The curved door of a robot's bay turns 90° about an upright axis, and this piece is its running base. Its underside is 1.5 mm above a fixed track. Positions are radius in mm and bearing from the door's middle.

On top:
- door foot, radii 183.5 to 197, ±49°: M3 at 189, ±12° and ±35°; a moulding stub under 12 mm wide hangs at 184.5, 0°
- two roller hangers at ±28°: M3 at 159, 5 mm to each side; a leg 20 mm wide, at radii 173.5 to 176.5, and a 16 mm roller on a radial axle, at 177.5 to 182.5, reach down through this piece; with the leg's bend and the axle screw's head they take up 170.5 to 185.3
- two switch flags at ±38°: M3 at 156 and 165

Below:
- three guide bearings on M5 screws: 180, at −40°, 6°, 40°
- gear rack: M3 at 158.5, at 0°, ±22°, ±44°; stub under 7 mm at 158.5, 5°

The door weighs under 1 kg; people push it with 100 N at radius 197. 3,000 a year.

All the neighbours bolt to one flat face or the other, so a flat arc of plate is enough, laser-cut and tapped. I take 5 mm aluminium 6061-T6. It is light to move, and the thickness gives M5 screws six turns of thread and M3 screws ten, so the whole door assembles without nuts.

The arc runs from radius 150 to 195 over the door's full ±49 degrees. That covers the rack's screws inside and the door foot outside, and stays 2 mm behind the door's outer face.

Two openings of 23 × 17 mm let the hangers and rollers through. They leave 8.5 mm of plate outside them and 19.5 mm inside, so the ring stays whole where the door's weight comes in. Two plain holes, 12 and 7 mm, take the moulding stubs, so door and rack seat flat. The outer corners are rounded 2 mm.

The model, in OpenSCAD:

```openscad
// Door carrier, drawn where it sits in the robot: z = 0 is the floor, and the plate's underside is at 603.
//
// The door turns about z. Its middle faces -y, and bearings grow from there toward +x.

$fn = 96;

DOOR_HALF = 49;
DOOR_FOOT_Z = 608;
DOOR_FLANGE_R = 183.5;
DOOR_FOOT_SCREWS = [189, [-35, -12, 12, 35]];
HEAVY_T = 5;
STUB_ROOM = 7;
TRACK_R = 180;
ROLLER_D = 16;
ROLLERS = [TRACK_R, [-40, 6, 40]];
LOAD_BEARINGS = [-28, 28];
HANGER_W = 20;
HANGER_SCREWS = [[-5, -159], [5, -159]];
DOOR_CARRIER_IN_R = 150;
DOOR_CARRIER_OUT_R = 195;
DOOR_CARRIER_Z = DOOR_FOOT_Z - HEAVY_T;
RACK_SCREWS = [158.5, [-44, -22, 0, 22, 44]];
RACK_GATE = [RACK_SCREWS[0], 5];
FLAG_BEARINGS = [-38, 38];
FLAG_SCREWS = [[0, -156], [0, -165]];

function polar(radius, bearing) = [radius * sin(bearing), -radius * cos(bearing)];

// Part of a ring between two bearings.
module sector(inner, outer, start, end) {
    steps = ceil(end - start);
    bearings = [for (i = [0:steps]) start + (end - start) * i / steps];
    polygon(concat(
        [for (a = bearings) polar(outer, a)],
        [for (i = [steps:-1:0]) polar(inner, bearings[i])]
    ));
}

function ring_of(screws) = [for (a = screws[1]) polar(screws[0], a)];

// Round holes, to be cut from a profile.
module holes(d, spots) {
    for (spot = spots) translate(spot) circle(d = d);
}

module turned(bearings) {
    for (a = bearings) rotate(a) children();
}

module rounded_rectangle(width, height, r) {
    offset(r = r) square([width - 2 * r, height - 2 * r], center = true);
}

module outline() {
    difference() {
        offset(r = 2) offset(delta = -2)
            sector(DOOR_CARRIER_IN_R, DOOR_CARRIER_OUT_R, -DOOR_HALF, DOOR_HALF);

        holes(12, [polar(DOOR_FLANGE_R + 1, 0)]);  // room for the stub of the leaf's gate
        holes(STUB_ROOM, [polar(RACK_GATE[0], RACK_GATE[1])]);
        turned(LOAD_BEARINGS)
            translate([0, 2 - TRACK_R])
                rounded_rectangle(HANGER_W + 3, ROLLER_D + 1, 1.5);
        holes(5, ring_of(ROLLERS));
        holes(3, ring_of(RACK_SCREWS));
        holes(3, ring_of(DOOR_FOOT_SCREWS));
        turned(LOAD_BEARINGS) holes(3, HANGER_SCREWS);
        turned(FLAG_BEARINGS) holes(3, FLAG_SCREWS);
    }
}

translate([0, 0, DOOR_CARRIER_Z])
    linear_extrude(height = HEAVY_T)
        outline();
```
